A strip is needed to close the slot between a cooler's top and the removable cover of the housing it stands in.

- Datum: outer face of the two fillers beside the cooler (x = 0, outward positive), middle of the width (y = 0), top of the cooler (z = 0).
- The cooler's top carries a foam seal 26 wide, centred at x = 12 and 3 thick, that works at 2.
- The cover lies on tape at z = 46.8 and ends at x = 1.2. Its M4 screws come down at x = -15, y = 0 and ±215, and need threads.
- The fillers rise to z = 46.8 outside y = ±224. Each has a tab behind x = 0, with a pilot hole for a 3.5 mm tapping screw at y = ±216, z = 25.
- It must come off from outside, with 340 Pa of suction behind it.
- Yearly number: 300.

The strip has to press down on the cooler's seal and hold the cover up, so its section is a stepped channel. The floor lies at z = 2, which squeezes the 3 mm foam to 2, and reaches 27 mm outward to cover the seal. A web rises from it in front of the fillers' tabs, and a 28 mm flange turns back under the cover's tape. The floor's free edge is turned up by 8 mm, which stiffens it between the two end screws.

Three folds in 1.2 mm DC01 make it on the brake from one laser-cut blank, with grey powder on top. The top flange passes between the fillers, 448 mm apart, so the rail is 446 long.

Three 5.4 mm holes in the flange take self-clinching M4 nuts for the cover, because 1.2 mm sheet is too thin for a thread that is used at every service. Two 3.8 mm holes in the web take the screws into the fillers.

The part in build123d (millimetres):

```python
"""Rail, drawn in its place in the housing: the brief's datum lies at x = 186, y = 0, z = 451, and the axes run the same way."""

import math
from itertools import product as combinations_of
from build123d import *

SHEET = 1.2  # thickness of the sheet
TAPE_GAP = 1.0
SMALL_CLEAR = 3.8
CLINCH_4 = 5.4
LENGTH, WIDTH, HEIGHT = 1210, 600, 500
END, SIDE = LENGTH / 2, WIDTH / 2
STEP_X = 186
RIM_Z = HEIGHT - SHEET - TAPE_GAP  # under the cover's tape
FLANGE, EDGE = 28, 15  # width of a flange; its fasteners from the corner
OPENING = 224  # half the gap between the fillers
RAIL_X, RAIL_Z, RAIL_LIP = 213, 453, 8  # the channel over the cooler
RAIL_SCREW_Y, RAIL_SCREW_Z = OPENING - 8, 476
COVER_SIDE_ROW, COVER_END_ROW = (EDGE - END, STEP_X - EDGE, 4), (-215, 215, 3)
X = Vector(1, 0, 0)
Z = Vector(0, 0, 1)
CUT = Mode.SUBTRACT


def pair(offset, middle=0):
    return (middle - offset, middle + offset)


def row(first, last, count):
    return [first + (last - first) * k / (count - 1) for k in range(count)]


def seat(point, out, across=None):
    """The place of a part that sits at point, with its z axis along out."""
    return Location(Plane(point, x_dir=across, z_dir=out))


def seats(xs, ys, zs, out):
    """A row or grid of seats; each coordinate is one value or several."""
    return [seat(point, out) for point in combinations_of(*(v if isinstance(v, (list, tuple)) else [v] for v in (xs, ys, zs)))]


COVER_SCREWS = {
    "front": seats(row(*COVER_SIDE_ROW), EDGE - SIDE, HEIGHT, Z),
    "rear": seats(row(*COVER_SIDE_ROW), SIDE - EDGE, HEIGHT, Z),
    "end": seats(EDGE - END, row(*COVER_END_ROW), HEIGHT, Z),
    "rail": seats(STEP_X - EDGE, row(*COVER_END_ROW), HEIGHT, Z),
}
RAIL_SCREWS = seats(STEP_X + SHEET, pair(RAIL_SCREW_Y), RAIL_SCREW_Z, X)


def holes(places, d, reach=6):
    with Locations(*places):
        Cylinder(d / 2, 2 * reach, mode=CUT)


def setback(radius, into, out):
    """From a corner to where its bend begins."""
    return radius * math.tan(math.radians(into.get_angle(out) / 2))


def folded(corners, t, radii=None):
    """Section of a folded strip: corners lie on one face, with the metal on their left; radii are inside."""
    corners = [Vector(*corner) for corner in corners]
    ways = [(b - a).normalized() for a, b in zip(corners, corners[1:])]
    lefts = [Z.cross(way) for way in ways]
    edges = [Edge.make_line(corners[k], corners[k] + lefts[k] * t) for k in (0, -1)]
    for depth in (0, t):
        last = corners[0] + lefts[0] * depth
        for k, inside in enumerate(radii or [t] * (len(corners) - 2)):
            hand = math.copysign(1, ways[k].cross(ways[k + 1]).Z)
            r = inside + t * (hand > 0)
            centre = corners[k + 1] - ways[k] * setback(r, ways[k], ways[k + 1]) + lefts[k] * hand * r
            arc = [centre + left * (depth - hand * r) for left in (lefts[k], (lefts[k] + lefts[k + 1]).normalized(), lefts[k + 1])]
            edges += [Edge.make_line(last, arc[0]), Edge.make_three_point_arc(*arc)]
            last = arc[2]
        edges.append(Edge.make_line(last, corners[-1] + lefts[-1] * depth))
    section = Face(Wire(edges))
    return section if section.normal_at().Z > 0 else -section


web, lip, floor = STEP_X + SHEET, RAIL_X - SHEET, RAIL_Z + SHEET
with BuildPart() as rail:
    with BuildSketch(Plane.XZ):
        add(folded([(lip, RAIL_Z + RAIL_LIP), (lip, floor), (web, floor), (web, RIM_Z), (web - FLANGE, RIM_Z)], SHEET))
    extrude(amount=OPENING - 1, both=True)
    holes(COVER_SCREWS["rail"], CLINCH_4)
    holes(RAIL_SCREWS, SMALL_CLEAR)

result = rail.part
```
